A racing quadcopter lands on four of these, one under each motor, on grass and hard floors. Take the arm's underside as height zero and the body's centre as the start of the arm. The arm is 6 mm thick, 11 mm wide, and swells to about 23 mm round the motor at 117.5 mm. Four M3 motor screws on a 16 mm circle, at 45° to the arm, come up from below through headed aluminium sleeves: 5 mm outside, 3 mm long in all, with a head 7 mm across and 1 mm thick. The screw heads are 1.65 mm high and mustn't touch the ground; other screws under the body hang 3.65 mm below zero. Tape is wound round the arm up to 89 mm, and a hole at 145 mm stays open. Under the motor's shaft the arm has a 7 mm hole. Knocks reach 40 N. Make 1,200 a year.

Something has to hit the floor before the screws do, and it should be tough and cheap to replace. PA12 printed from powder suits that, and its shape needs no mould.

The guard is a shoe from 90 to 142 mm along the arm. Its sole is 5 mm thick, which keeps the body's screws 1.35 mm clear of the ground. Sides rise 4 mm beside the arm, with 0.25 mm of play, and follow the swelling so the guard can't turn.

The sleeves stand against the arm, so screw tension passes through metal and the plastic can't creep and loosen the motor. Each sleeve's head holds a 2 mm layer of the sole. The recesses are 3 mm deep, which puts the screw heads 0.35 mm above the ground; that is little once the sole wears, so a new guard must go on before the heads come flush with the sole.

Two hollows thin the sole to 1.8 mm to save weight. A 6 mm hole under the motor's shaft lets water drain from the hole in the arm. It doesn't cool the motor, whose middle is closed by its bearings.

CAD program (CadQuery, mm):

```python
"""Motor guard. z = 0 is the ground, and the arm's underside lies at z = 5; x runs out along the arm from the body's centre."""

import math
import cadquery as cq

DIAGONAL = 235  # between opposite motors
MOTOR_R = DIAGONAL / 2
GUARD_FLOOR = 5
ARM_Z = GUARD_FLOOR
CORNERS = [(-1, -1), (-1, 1), (1, 1), (1, -1)]  # signs of x and y at a square's corners
MOTOR_PCD = 16  # 16 x 16 M3 motor standard
ARM_HALF, ARM_TIP = 5.5, 150
ARM_ROOT = [(1, 0, 1.5), (9, 7, 3), (24, 7, 20), (33, ARM_HALF, 20)]
ARM_PAD = [(97, ARM_HALF, 12), (111, 11.8, 5), (MOTOR_R, 9.8, 5), (124, 11.8, 5), (131, 7, 8), (ARM_TIP, 4.5, 2.5)]
GUARD_OUTLINE = [(90, 8.6, 3), (98, 8, 8), (111, 14, 6), (MOTOR_R, 11.4, 4), (124, 14, 6), (132, 8.6, 8), (142, 8, 4)]
GUARD_H, PRINT_PLAY = 9, 0.25
GUARD_VENT_D, GUARD_HOLLOWS, GUARD_HOLLOW_W, GUARD_SOLE = 6, [(93, 107), (128, 139)], 9, 1.8
LIMITER_D, LIMITER_L, LIMITER_HEAD = 5, 3, (7, 1)  # headed sleeves carry the motor screws' clamp through the guard
MOTOR_SCREW_Z = ARM_Z - LIMITER_L  # an M3 x 12 enters the motor by 3, and its head stays off the ground


def square(pitch, x=0):
    return [(x + sx * pitch / 2, sy * pitch / 2) for sx, sy in CORNERS]


def both_sides(half):
    """The corners of one side, followed by their mirror image."""
    return [*half, *[(x, -y, r) for x, y, r in reversed(half) if y]]


def outline(corners):
    """A pending wire with straight sides through clockwise corners (x, y, radius)."""
    points = [cq.Vector(x, y, 0) for x, y, _ in reversed(corners)]
    face = cq.Face.makeFromWires(cq.Wire.makePolygon(points, close=True))
    for x, y, radius in corners:
        if radius:
            corner = cq.Vector(x, y, 0)
            nearest = min(face.Vertices(), key=lambda v: (v.Center() - corner).Length)
            face = face.fillet2D(radius, [nearest])
    return cq.Workplane("XY").newObject([face.outerWire()]).toPending()


MOTOR_HOLES = square(MOTOR_PCD * math.cos(math.radians(45)), MOTOR_R)
ARM_OUTLINE = both_sides(ARM_ROOT + ARM_PAD)

head_d, head_t = LIMITER_HEAD
guard = outline(both_sides(GUARD_OUTLINE)).extrude(GUARD_H).faces("<Z").chamfer(0.5)

arm = outline(ARM_OUTLINE).offset2D(PRINT_PLAY).extrude(GUARD_H)
guard = guard.cut(arm.translate((0, 0, GUARD_FLOOR)))

for start, end in GUARD_HOLLOWS:
    hollow = (
        cq.Workplane("XY", origin=((start + end) / 2, 0, GUARD_SOLE))
        .slot2D(end - start, GUARD_HOLLOW_W)
        .extrude(GUARD_H)
    )
    guard = guard.cut(hollow)

sleeves = cq.Workplane("XY").pushPoints(MOTOR_HOLES).circle(LIMITER_D / 2 + PRINT_PLAY).extrude(GUARD_H)
heads = cq.Workplane("XY").pushPoints(MOTOR_HOLES).circle(head_d / 2 + PRINT_PLAY).extrude(MOTOR_SCREW_Z + head_t)
vent = cq.Workplane("XY").center(MOTOR_R, 0).circle(GUARD_VENT_D / 2).extrude(GUARD_H)

result = guard.cut(sleeves).cut(heads).cut(vent)
```
